A drone lands on two 10 mm aluminium skid tubes, each 500 mm long. We want soft feet on them, three to a skid and all alike: 3,000 a year.

From the middle of the skid, the leg fittings cover 47 to 83 mm on both sides and reach 7.5 mm below the tube's axis. End caps start at 241 mm. That leaves 94 mm of bare tube in the middle and 158 mm towards each end. The feet must touch the ground before the fittings do. The floor is taken as 10 mm below the tube's axis, and the aircraft's height is worked out from that.

The aircraft weighs up to 51 N, and a bad landing can put 153 N on one foot. The middle feet also catch the bolts of a folded arm. Grass, gravel, dry. They should come off by hand when worn.

Foam cushions a gravel landing and adds almost no weight. The sleeve is 20 mm in diameter, which puts the floor 10 mm below the axis and keeps the leg fittings 2.5 mm off the ground until the foam is pressed in.

The bore is 9.7 mm, so the sleeve stretches 0.3 mm over the tube and stays put without glue, yet a worn one pulls off at the ends of the skid. The middle one is held between the leg fittings, so one of those must be unbolted first. At 92 mm long it nearly fills the 94 mm between the leg fittings, and the same piece serves at both ends of the skid.

It is cut from foam tube, and five grooves, 2 mm wide and 0.8 mm deep, are turned into it at even spacing. No mould is needed. About 5 mm of foam lies under the tube. Whether that bottoms out under 153 N on a single foot has to be tried.

The model, in FreeCAD:

```python
"""Skid sleeve. The skid's axis is z, and z = 0 is one end of the sleeve, not the middle of the skid."""

import FreeCAD as App
import Part
from FreeCAD import Vector

SKID_D = 10
SLEEVE_D = 20
SLEEVE_L = 92
SLEEVE_RIBS = 6
SLEEVE_GROOVE = (0.8, 2)  # deep, wide
PUSH_BORE = SKID_D - 0.3  # caps and sleeves are stretched over their tubes


def tube(d, wall, length):
    return Part.makeCylinder(d / 2, length).cut(Part.makeCylinder(d / 2 - wall, length))


sleeve = tube(SLEEVE_D, (SLEEVE_D - PUSH_BORE) / 2, SLEEVE_L)
groove = tube(SLEEVE_D + 2 * SLEEVE_GROOVE[0], 2 * SLEEVE_GROOVE[0], SLEEVE_GROOVE[1])
for k in range(1, SLEEVE_RIBS):
    z = SLEEVE_L * k / SLEEVE_RIBS - SLEEVE_GROOVE[1] / 2
    sleeve = sleeve.cut(groove.translated(Vector(0, 0, z)))

result = sleeve
Part.show(result)
```
